A leg joint turns beside a wearer who may not feel a pinched finger. This cover closes its inner side. Heights are measured from the moving link's inner face, away from the wearer; angles from the middle of that link's neck, toward the lug described below.

- It turns with the link, whose head is 83 across and neck 45 wide. The head has three M3 threads, 4.5 deep, on a 70 circle at 60, 180 and 300°.
- Behind lies a fixed ring, 120 across, with its floor at height 16. A lug on it comes up to height 12.7. Its root, 45 wide, comes up to height 0; with the neck against the lug, the root's middle is at 165° at the hip and 177° at the knee.
- The neck touches the lug at one end of its swing and moves up to 135° away. The closing gap must be guarded at the rim, with a slot under 5 mm.
- Another plate passes 5 mm from the link's face, on the wearer's side.
- Wiped with disinfectant; 40 a year.

The guard has to pass over the lug and still leave no room for a finger. A skirt around the rim does both, as far as it reaches. It reaches height 12.1, so it clears the lug by 0.6 and leaves 16 − 12.1 = 3.9 mm to the ring's floor. It is 13.4 thick, with a groove along it that leaves at least 2.5 on either side, starts 0.6 from the neck's edge and runs to 110°, where a radial wall closes its end.

With the skirt alone, the rim beyond that wall would be open, 16.6 high. Once the neck is more than 88° from the lug, the lug's edge lies there: as the gap closes, the wall would push a finger over the lug, where only 13.3 is left under the disc, and could squeeze it. A skirt long enough for the hip's whole swing would strike the root. So a slide runs in the skirt's groove: a curved strip 5 thick, 12 deep and 75° long. A weak spring between it and the neck pushes it out through the wall to 160°, past the 157° that the lug's edge reaches, and the slot under it is 4.6. When the neck nears the lug at the hip, the root pushes the slide back by some 21°, and a finger between the two feels only the spring. The slide can go right back behind the wall, which leaves 23 between its end and the root; one 90° long would meet the neck first, and leave 13.

The groove widens under the disc to 8.4. The slide's rear 22° has a foot 8 wide, which the groove's lips hold and the wall stops. With 0.2 of play there the slide's tip can dip by 0.7, and still clears the lug by 0.6. The spring is stainless, 7.5 across and 65 long, with 15 turns of 0.45 wire: it pushes with 0.7 N when the slide is out and 4.4 N when it is right back. Both go in at the skirt's open end, which the neck then closes. Slide and spring are pieces of their own, asked of the joint's designer, and the cover isn't fitted without them.

The disc is 120 across and 2 thick. A raised seat, 0.6 high, bears on the link's head and holds the rest clear of the ring's root, which is level with the link's face. With that seat the cover stands 2.6 proud of the link, within the 5 allowed, and the three M3 heads are sunk flush.

At 40 a year a mould makes no sense, so it is printed in PETG. Lying on its outer face, it needs no support: the skirt simply grows upward, and the lips of its groove lean in at 45°. A 1 mm bevel takes the sharp edge off the rim.

CAD program (CadQuery, mm):

```python
"""Joint shield. Turns with the moving link. Its skirt runs over the extension stop ahead of the link, and leaves a slot under 4 mm.
A sprung slide, a piece of its own, runs in the skirt and guards the rim beyond its end."""

import math
import cadquery as cq

CLEAR = {2: 2.4, 3: 3.4, 4: 4.5, 5: 5.5, 6: 6.6, 8: 8.4}
SINK = {d: 2.24 * d for d in (3, 4, 5)}  # ISO 10642 heads

RING_Z = 16
HEAD_R = 41.5
RING_R = 60
STOP_Z = RING_Z - 3.3
SHIELD_GAP, SHIELD_T, SHIELD_SCREWS_R, SKIRT_T, SKIRT_END = 0.6, 2.6, 35, 2.5, 110
TRACK_IN, TRACK_OUT, TRACK_FOOT, TRACK_ROOF = 50.6, 56, 1.5, 6.9  # the slide's groove, which is wider by a foot on each side up to its roof
CAP_R = 69
LINK_W = 45

top, edge = STOP_Z - SHIELD_GAP, LINK_W / 2 + SHIELD_GAP
foot_in, foot_out, shoulder = TRACK_IN - TRACK_FOOT, TRACK_OUT + TRACK_FOOT, TRACK_ROOF - TRACK_FOOT
floor = cq.Workplane("XY", origin=(0, 0, -SHIELD_GAP))

# the skirt runs from the link's side to its end wall
slope = math.tan(math.radians(SKIRT_END - 90))
sector = (
    floor.polyline([(edge, -2 * CAP_R), (2 * CAP_R, -2 * CAP_R), (2 * CAP_R, 2 * CAP_R * slope), (edge, edge * slope)])
    .close()
    .extrude(STOP_Z)
)
end_wall = (
    floor.box(CAP_R, 2 * SKIRT_T, STOP_Z, centered=(False, True, False))
    .rotate((0, 0, 0), (0, 0, 1), SKIRT_END - 90)
)
foot = (
    cq.Workplane("XZ")
    .polyline([(foot_in, -SHIELD_GAP), (foot_out, -SHIELD_GAP), (foot_out, shoulder),
               (TRACK_OUT, TRACK_ROOF), (TRACK_IN, TRACK_ROOF), (foot_in, shoulder)])
    .close()
    .revolve(360, (0, 0, 0), (0, 1, 0))
)

shield = (
    cq.Workplane("XY", origin=(0, 0, -SHIELD_T))
    .circle(RING_R)
    .extrude(top + SHIELD_T)
    .faces("<Z").edges().chamfer(1)
    .cut(floor.circle(CAP_R).extrude(STOP_Z).cut(sector))
    .cut(floor.circle(foot_in - SKIRT_T).extrude(STOP_Z).cut(end_wall))
    .cut(floor.circle(HEAD_R + SHIELD_GAP).extrude(STOP_Z))
    .cut(floor.circle(TRACK_OUT).circle(TRACK_IN).extrude(STOP_Z))
    .cut(foot.cut(end_wall))  # in the end wall the groove is no wider than the slide, so that its foot stops there
    .union(floor.circle(HEAD_R).extrude(SHIELD_GAP))
)

shield = (
    shield.faces("<Z").workplane(origin=(0, 0, 0))
    .polarArray(SHIELD_SCREWS_R, 30, 360, 3)
    .cskHole(CLEAR[3], SINK[3], 90)
)

result = shield
```
